A buffet stand carries three loose plates on three level tiers. Design the piece that a plate sits in; all tiers use the same one. The datum is its centre, at mid-thickness.

- The plates are 200 to 260 mm across, with feet up to 160 mm across and undersides that slope up outside the foot. They must centre themselves and lift straight off.
- Two level supports of 6 mm mild steel wire come in from left and right on one line through the datum. They start at uprights whose inner faces are 139 mm out, and will be cut to suit this piece.
- On the lowest tier, two 6 mm upright wires also meet it from below, at front and back.
- It carries 20 N from the plate, or 10 N pressed down at the front. The supports may also pull it outwards with 32 N.
- It is wiped wet and must look bright.
- The maker works in wire and will pay for no press tool.
- 30,000 a year are needed.

An open hoop suits these plates: the foot drops through, and the sloping underside meets the wire in a circle that centres it. The crest has to lie between a 160 mm foot and a 200 mm rim, so I aim for 180 mm.

I use 6 mm mild steel wire, the same gauge as the supports, so that one gauge serves throughout. That makes the finished hoop 186 mm outside and 174 mm inside.

It is rolled, cut and butt welded, which needs no press tool. The weld uses up about 4 mm of wire, so the hoop is drawn as rolled, 187.3 mm outside, and closes to size. The seam is dressed flush and is turned away from the supports at assembly. Bare mild steel would rust when it is wiped wet, so the stand is polished and chrome-plated once it is welded.

Strength is ample. With 10 N at the front, each side carries 5 N at 90 mm, or 450 N·mm: about 21 MPa. The 32 N pull adds about 0.32 × 32 × 90 = 920 N·mm, or 43 MPa.

The model, in FreeCAD:

```python
"""Ring. The hoop that a plate sits in. Its seam, at +x, is butt welded and dressed flush."""

import FreeCAD as App
import Part
from FreeCAD import Vector
from math import tau

WIRE_D = 6
RING_OD = 186  # plates of 200 to 260 overhang it; one of 180 only just catches on the crest
SEAM_UPSET = 4  # wire that a ring's butt weld uses up
WIRE_R = WIRE_D / 2
RING_R = (RING_OD - WIRE_D) / 2  # once the seam is welded
ROLLED_R = RING_R + SEAM_UPSET / tau  # the hoop is drawn as rolled, with its weld allowance

ring = Part.makeTorus(ROLLED_R, WIRE_R, Vector(0, 0, 0), Vector(0, 0, 1))

result = ring
Part.show(result)
```
